Turning a small knob on the back of a pump's pusher moves a plate that grips the syringe's plunger. This is the screw between them.

- It turns in a plastic wall 3 mm thick, through a 5.5 mm hole, and must not travel along it.
- Outside the wall, a moulded knob with a plain bore, 5 mm across and 5 mm deep, has to stay on for good.
- Inside, the plate has an M5 threaded barrel 10 mm long. Its near end stands between 1 and 5.5 mm from the wall. The plunger's flange lies against the barrel's far end, so the screw must never come out there.
- The plunger pushes the plate toward the wall with 156 N.
- Fingers apply about 150 N mm. Drips and ethanol reach it.

The thrust comes toward the wall, so the screw needs a shoulder on the inside. A collar 8 mm across and 1 mm thick bears on the wall round the 5.5 mm hole, over 26 mm². At 156 N that is 6 MPa, which the plastic carries.

I turn it from 303 stainless, which cuts easily and doesn't rust under drips. From the collar outward there is a plain length of 3.2 mm, for the 3 mm wall and 0.2 mm of play, then 5 mm that is knurled to 5.05 mm and pressed into the knob. Wall and knob then hold the screw endwise.

The thread's length follows from the barrel. It ends 9.8 mm from the collar, which is 10.8 mm from the wall. With the plate drawn right back, the barrel's far end is at 11 mm, so the tip stays 0.2 mm inside. With the plate right forward, 5.3 mm is still engaged, about one diameter. A relief 1.3 mm long lets the threading tool run out before the collar.

The model, in CadQuery:

```python
"""Plate screw: z = 0 at the collar's face toward the thread, 1 mm inside the wall; the knob's end points to +Z."""

import cadquery as cq

WALL = 3
KNURL = 0.05
KNOB_BORE = (5, 5)
THUMB_COLLAR = (8, 1)
THUMB_RELIEF = 1.3
PLATE_THREAD = (5, 0.8, 9.8)


def turned(*profile):
    """A body of revolution about Z from (radius, z) corners."""
    return cq.Workplane("XZ").polyline(profile).close().revolve(360, (0, 0, 0), (0, 1, 0))


journal = WALL + 0.2
thread = PLATE_THREAD

spigot, collar, h, r, length = (KNOB_BORE[0] + KNURL) / 2, THUMB_COLLAR[0] / 2, THUMB_COLLAR[1], thread[0] / 2, thread[2]
top = h + journal + KNOB_BORE[1]

result = turned((0, -length), (r - 0.5, -length), (r, 0.5 - length), (r, -THUMB_RELIEF), (r - 0.5, -THUMB_RELIEF), (r - 0.5, 0), (collar, 0), (collar, h),
                (spigot, h), (spigot, top - 0.4), (spigot - 0.4, top), (0, top))
```
